Design the pinion shaft that takes a servo motor's torque to the first gear wheel of a robot's base drive. It runs in oil. 400 a year.

Distances run from the shoulder on the motor's shaft.

- Motor shaft: 22 mm spline with 12 teeth, 17 mm long, an M6 thread 18 deep in its end.
- Ball bearing 35 × 62 × 14, from 25 to 39 mm, in a 62 mm bore. The shaft goes in through this bore from the motor's side.
- Wheel: 115 teeth, module 2, 20°, from 59 to 77 mm, its axis 134 mm away.
- Torque: 11 N m continuous, 24 N m peak.
- Speed: 4,000 rpm.

The centre distance leaves no choice of teeth: 134 × 2 / 2 − 115 = 19. The teeth run from 57 to 78 mm, so they cover the wheel's full width.

Peak tooth force is 24 / 0.019 = 1,260 N. Bending is then about 1,260 / (18 × 2 × 0.31) = 113 MPa, which is mild. The flanks run at 8 m/s, so wear decides, and 16MnCr5 is case-hardened.

The blank is turned. A 35 mm sleeve takes the bearing, pushed against a 42 mm collar. Collar and pinion are both 42 mm across, so they pass the 62 mm bore. Behind the teeth a neck of 32.6 mm, just under the root, lets the hob run out.

The spline is shaped in a 19 mm socket with a relief at its end. A 6.6 mm hole lets a long M6 screw clamp the shaft to the motor.

The part in CadQuery (millimetres):

```python
"""A1 input shaft."""

import math
import cadquery as cq

CLEAR = {3: 3.4, 4: 4.5, 5: 5.5, 6: 6.6, 8: 9, 10: 11, 12: 13.5, 20: 22}
SHAFT_FIT = 0.01


def polar(r, degrees):
    return r * math.cos(math.radians(degrees)), r * math.sin(math.radians(degrees))


SPLINE_TEETH = 12
SOCKET_DEPTH = 19
sleeve, length, face, module, teeth = 35 + SHAFT_FIT, 78, 21, 2, 19  # 8 m/s at full speed
spline, screw, shoulder = 22, 6, 39


def gear_outline(plane, module, teeth):
    """20 degree involute teeth, thinned by a twentieth of the module."""
    pitch = module * teeth / 2
    base, tip, root = pitch * math.cos(math.radians(20)), pitch + module, pitch - 1.25 * module
    roll = lambda r: math.tan(math.acos(base / r)) - math.acos(base / r)
    half = lambda r: math.degrees((math.pi / 2 - 0.05) / teeth + roll(pitch) - roll(max(r, base)))
    low, step = max(base, root), 360 / teeth
    middle = (low + tip) / 2
    sketch = plane.moveTo(*polar(root, -half(root)))
    for k in range(teeth):
        at = k * step
        if low > root:
            sketch = sketch.lineTo(*polar(low, at - half(low)))
        sketch = sketch.threePointArc(polar(middle, at - half(middle)), polar(tip, at - half(tip)))
        sketch = sketch.threePointArc(polar(tip, at), polar(tip, at + half(tip)))
        sketch = sketch.threePointArc(polar(middle, at + half(middle)), polar(low, at + half(low)))
        if low > root:
            sketch = sketch.lineTo(*polar(root, at + half(root)))
        sketch = sketch.threePointArc(polar(root, at + step / 2), polar(root, at + step - half(root)))
    return sketch.close()


def spline_points(d):
    """The serration between a motor and its input shaft: an involute spline, drawn here with straight flanks."""
    step = 360 / SPLINE_TEETH
    return [polar(d / 2 - drop, (k + part) * step) for k in range(SPLINE_TEETH) for part, drop in ((-0.35, 1.2), (-0.15, 0), (0.15, 0), (0.35, 1.2))]


# The turned blank, from the motor's shoulder: a sleeve, a collar where a bearing supports it, a neck for the hob to run out, and the pinion.
tip, pilot, hole, neck = module * (teeth + 2) / 2, spline / 2 - 1.25, CLEAR[screw] / 2, module * (teeth - 2.5) / 2 - 0.2
waist = [(sleeve / 2, shoulder), (tip, shoulder), (tip, shoulder + 2), (neck, shoulder + 5)]
outside = [(sleeve / 2 - 1, 0), (sleeve / 2, 1), *waist, (neck, length)]
inside = [(hole, length), (hole, SOCKET_DEPTH), (spline / 2 + 0.3, SOCKET_DEPTH), (spline / 2 + 0.3, SOCKET_DEPTH - 3), (pilot, SOCKET_DEPTH - 3), (pilot, 0)]

blank = cq.Workplane("XZ").polyline(outside + inside).close().revolve(360, (0, 0, 0), (0, 1, 0))
pinion = (
    gear_outline(cq.Workplane("XY").workplane(offset=length - face), module, teeth)
    .moveTo(0, 0)
    .circle(hole)
    .extrude(face)
)
socket = cq.Workplane("XY").polyline(spline_points(spline)).close().extrude(SOCKET_DEPTH - 2)

result = blank.union(pinion).cut(socket)
```
